A robot reads ceiling labels with an upward infrared camera that has its own ring of lamps. A pane that passes infrared lies above it, and light thrown back by that pane would blind the lens.
- Flat camera front, 36 mm across, 3 mm below the pane.
- Lens in the middle: clear aperture at most 5 mm, level with the front, view 120 degrees.
- Lamps lie outside a circle of 28 mm.
- This part must block stray light between lamps and lens, without entering the view or covering a lamp.
- The pane is fitted from above, after the camera; the gap varies by a few tenths.
- It must not press hard on the pane, which is only bonded at its edge.
- One a robot, 2,000 a year.

Stray light gets through any gap, so the collar has to touch both the camera and the pane although their distance varies. Soft black foam does that with little force. I make it 4 mm thick for a 3 mm gap, so it stays squeezed by a quarter and can follow a few tenths either way.

The bore comes from the view. Over 3 mm, a half angle of 60 degrees widens the cone by 3 × tan 60° = 5.2 mm a side. With the 5 mm aperture that makes 15.4 mm, which a bore of 16 just clears. That is too tight, because the gap varies: at 3.3 mm the cone is 5 + 2 × 3.3 × tan 60° = 16.4 mm wide, and a 16 mm bore reaches 0.2 mm into the view all round, even if the collar is stuck on dead centre. So the bore is 18 mm; that leaves 0.8 mm a side for placing at this gap. The outside is 26 mm, which leaves a 4 mm wall and stays 1 mm clear of the lamps all round.

A plain ring of this kind is cut from self-adhesive sheet on a steel-rule die. It sticks to the pane and comes down with it, so nobody has to place it on the camera.

The part in CadQuery (millimetres):

```python
"""Camera collar. Keeps the light of the ceiling camera's lamps, thrown back by the pane, out of its lens."""

import cadquery as cq

COLLAR = (18, 26)
COLLAR_T = 4

bore, outside = COLLAR

result = cq.Workplane("XY").circle(outside / 2).circle(bore / 2).extrude(COLLAR_T)
```
